- **Job:** the lid of a small sand rover's body. It keeps dust off the electronics and comes off for service. 3 a year.
- **Datum:** middle of the wheel axle; x across, y aft, z up.
- **Lower shell:** rim at z = 13, 140 × 158 mm (y = -62 to 96), corner radii 43 in front and 32 behind. Inside it a lip rises to z = 20.5, its outer face 4.3 mm in from the rim's edge.
- **Seal:** 2 mm foam on the lip, 2 mm wide, to be squeezed to 1.4 mm.
- **Lens ring:** 45 mm across, centred on x = 0, z = 0, through the nose from y = -63 to -58; behind that it is 41 mm across. The wide-angle view must stay open.
- **Frame:** four threaded M3 faces, tilted 45 degrees up and outward, at (±35.5, -48.5, 30.5) and (±35.5, 85.5, 29).
- **Inside:** connectors reach z = 31.7.
- **Loads:** handling and foam pressure only. Outdoors, 5 to 30 °C.

With three a year, a mould can't pay, so the lid is sintered in PA12 with 2 mm walls. The deck lies at z = 36, which leaves 2.3 mm over the connectors.

The skirt laps outside the lip with 0.3 mm of play. An inner ledge at z = 21.9 presses the foam to 1.4 mm, so sand must pass an overlap before it meets the seal.

The edges slope at 45 degrees, which brings the wall nearly square to the tilted screws. Each screw gets a 9 mm pad, 2.5 mm thick under a sunk seat, with a 4.5 mm hole for a metal sleeve. The sleeve takes the clamping force that nylon would creep under.

The disc that makes each pad is 2.2 mm high, so that it runs into the wall all round. One of 1.5 mm would do at the rear, but in front, toward the middle of the lid, it would stop up to 0.6 mm short of the curved wall and leave a skin of about 0.5 mm under the seat's edge.

At the nose a brow of 30 mm radius swells over the lens. Without it, the sloping shoulder would cut into the conical dish that opens the view. The arch clears the lens ring by 0.3 mm.

The model, in CadQuery:

```python
"""Upper shell."""

import math
import cadquery as cq

HALF_W, NOSE, STERN = 70, -62, 96
NOSE_R, STERN_R = 43, 32     # corners in plan
DECK = 36
LEDGE = 13
WALL = 2
PLAY = 0.3                   # round a printed piece
SHOULDER, SHOULDER_R = 11, (7, 7)
LIP_H, LIP_IN = 7.5, 2 * WALL + PLAY + WALL      # overlap of the shells
GASKET_T, GASKET_SQUEEZE = 2, 0.6                # closed-cell foam
BROW_R, BROW_FOOT, BROW_BLEND, BROW_EDGE, BROW_L = 30, 22, 15, 2.5, 12
DISH_R, DISH_DEEP = 27.5, 3
RING_R = 22.5
SHELL_SCREW_X, PAD_D, PAD_T, SEAT_D = 35.5, 9, 2.5, 7
LIMITER_D = 4.5
GASKET_FITTED = GASKET_T - GASKET_SQUEEZE
FRAME_FRONT, FRAME_REAR = -43, 80
CROSS_T = 8
HORN_HOLE = 2.5
FRONT_HORNS, REAR_HORNS = (30.5, -26), (29, -24)  # heights of the slanted shell screws


def plan(inset, z, height):
    """The body's outline seen from above, drawn in by inset, as a slab from z up."""
    return (
        cq.Workplane(origin=(0, (NOSE + STERN) / 2, z))
        .rect(2 * (HALF_W - inset), STERN - NOSE - 2 * inset)
        .extrude(height)
        .edges("|Z and <Y").fillet(NOSE_R - inset)
        .edges("|Z and >Y").fillet(STERN_R - inset)
    )


def hull(inset, closed, shoulder, radii, wall=0):
    """Upper half of the body, from the ledge to the deck; with a wall, the room inside it."""
    closed -= wall
    shoulder -= wall * (2 - math.sqrt(2))
    half = plan(inset + wall, LEDGE, closed - LEDGE).faces(">Z").edges().chamfer(shoulder)
    for z, radius in zip((closed - shoulder, closed), radii):
        half = half.edges().filter(lambda e: abs(e.Center().z - z) < 0.01).fillet(radius - wall)
    return half


def nose_plane(y):
    return cq.Workplane("XZ", origin=(0, y, 0))


def shell_screws(side):
    """The seats of the four slanted screws of the upper (1) or the lower (-1) shell."""
    places = []
    for end, face, horns in ((-1, FRAME_FRONT, FRONT_HORNS), (1, FRAME_REAR, REAR_HORNS)):
        way = cq.Vector(0, end, side).normalized()
        for x in (-SHELL_SCREW_X, SHELL_SCREW_X):
            horn = cq.Vector(x, face + end * (CROSS_T - HORN_HOLE), horns[side < 0])
            places.append(cq.Plane(origin=horn + way * PAD_T, xDir=(1, 0, 0), normal=way))
    return places


def screw_pads(body, side):
    """Pads on the frame's horns, with the limiters' holes and spot faces."""
    for place in shell_screws(side):
        pad = (
            cq.Workplane(place)
            .workplane(offset=-PAD_T)
            .circle(PAD_D / 2)
            .extrude(PAD_T - 0.3)  # runs into the wall, which is curved over the front pads
        )
        spot_face = cq.Workplane(place).circle(SEAT_D / 2).extrude(WALL)
        hole = cq.Workplane(place).circle(LIMITER_D / 2).extrude(-PAD_T)
        body = body.union(pad).cut(spot_face).cut(hole)
    return body


def brow():
    """The swelling of the upper shell over the lens."""
    rise = BROW_FOOT + BROW_BLEND
    foot = math.sqrt((BROW_R + BROW_BLEND) ** 2 - rise ** 2)
    x, z = (v * BROW_R / (BROW_R + BROW_BLEND) for v in (foot, rise))
    return (
        nose_plane(NOSE + WALL)
        .moveTo(foot, BROW_FOOT)
        .radiusArc((x, z), BROW_BLEND)
        .threePointArc((0, BROW_R), (-x, z))
        .radiusArc((-foot, BROW_FOOT), BROW_BLEND)
        .lineTo(-foot, LEDGE)
        .lineTo(foot, LEDGE)
        .close()
        .extrude(-BROW_L)
        .faces("<Y").edges("%CIRCLE").fillet(BROW_EDGE)
    )


def lens_dish():
    return cq.Workplane(obj=cq.Solid.makeCone(
        RING_R + PLAY, DISH_R, DISH_DEEP,
        pnt=cq.Vector(0, NOSE + DISH_DEEP, 0), dir=cq.Vector(0, -1, 0),
    ))


seat = LEDGE + LIP_H + GASKET_FITTED
gasket_seat = plan(WALL + 1.5, seat, WALL).cut(plan(LIP_IN, seat, WALL))
ring_hole = nose_plane(NOSE + 2 * WALL + PLAY / 2).circle(RING_R + PLAY).extrude(2 * WALL)

shell = (
    hull(WALL, DECK, SHOULDER, SHOULDER_R)
    .union(brow())
    .cut(hull(WALL, DECK, SHOULDER, SHOULDER_R, WALL))
    .union(gasket_seat)
    .cut(lens_dish())
    .cut(ring_hole)
)

result = screw_pads(shell, 1)
```
